Four uprights, 8,000 a year in all, join the chassis of an indoor robot to its top plate and carry its water tanks between them. Each stands on the chassis at z 268 and ends under the top plate at z 914, where an M8 screw comes down its axis. Sideways it must fit between a tank that can reach x 196 and a side panel that bears on a face at x 218; front to rear, the lugs of a tank tray begin 28 mm from its axis. The panels' M4 rivet nuts need 6 mm holes in that outer face at z 600 and 790 on the front posts and z 400 and 835 on the rear ones. Tanks and water put about 190 N on each post, and somebody may push the robot's handle, at top-plate height, with 300 N in any horizontal direction. The handle reaches back to y 450, and its rounded corners lie at about x 165 to either side, y 428; the front posts' axes are at y -20, the rear ones' at y 215.

There are 22 mm between tank and panel seat, and rather more front to rear. Standard rectangular tube of 40 × 20 × 2 mm, turned with its narrow side across, fills that room well. In S235 it welds to the chassis and is simply sawn to 646 mm.

Take first a push straight sideways at the handle's end. Four posts share 300 N, 75 N each, but the handle's end is 353 mm behind their middle, so the push also twists the top plate with 106 N·m. Shared out by the posts' stiffness, that adds 21 N sideways and 115 N front to rear on a rear post. At its foot this makes 96 N × 646 mm = 62 N·m on the tube's weaker section modulus of 1,376 mm³, and 115 N × 646 mm = 74 N·m on the stronger one of 2,092 mm³. The stress at a corner is 45 + 36 = 81 MPa. The worst push is aslant, at one of the handle's rounded corners: 260 N outward and 149 N forward, 165 mm beside the posts' middle and 330 mm behind it, twist the plate with 110 N·m. The rear post on that side then takes 87 N sideways and 157 N front to rear, which makes 41 + 49 = 90 MPa. That is under two fifths of S235's yield, even if the top plate did nothing to keep the posts' heads upright. The tank load adds almost nothing.

The open top takes a threaded insert for the M8 screw.

All four panel holes are drilled in every post, at 132, 332, 522 and 567 mm from its foot, through the outer wall only. Each post uses two of them, but there is one part to stock and none can be welded in the wrong corner.

The model, in FreeCAD:

```python
"""Post. The origin is on its axis at the foot, which stands at z 268 in the robot; +X points to the side panel."""

import FreeCAD as App
import Part
from FreeCAD import Vector

PANEL_SCREWS = ((-20, 600), (-20, 790), (215, 400), (215, 835))
CHASSIS_Z = 262
CHASSIS_T = 6
CHASSIS_TOP = CHASSIS_Z + CHASSIS_T
POST = (20, 40, 2)
TOP_Z = 914
X = Vector(1, 0, 0)


def rounded_bar(width, depth, length, radius):
    """A bar along Z, centred on the axis, with rounded long edges."""
    bar = Part.makeBox(width, depth, length, Vector(-width / 2, -depth / 2, 0))
    return bar.makeFillet(radius, [e for e in bar.Edges if e.BoundBox.ZLength > length / 2])


def box_tube(width, depth, wall, length):
    outside = rounded_bar(width, depth, length, wall + 1)
    return outside.cut(rounded_bar(width - 2 * wall, depth - 2 * wall, length, 1))


POST_LENGTH = TOP_Z - CHASSIS_TOP

post = box_tube(*POST, POST_LENGTH)
for _, z in PANEL_SCREWS:
    post = post.cut(Part.makeCylinder(6 / 2, POST[0], Vector(0, 0, z - CHASSIS_TOP), X))

result = post
Part.show(result)
```
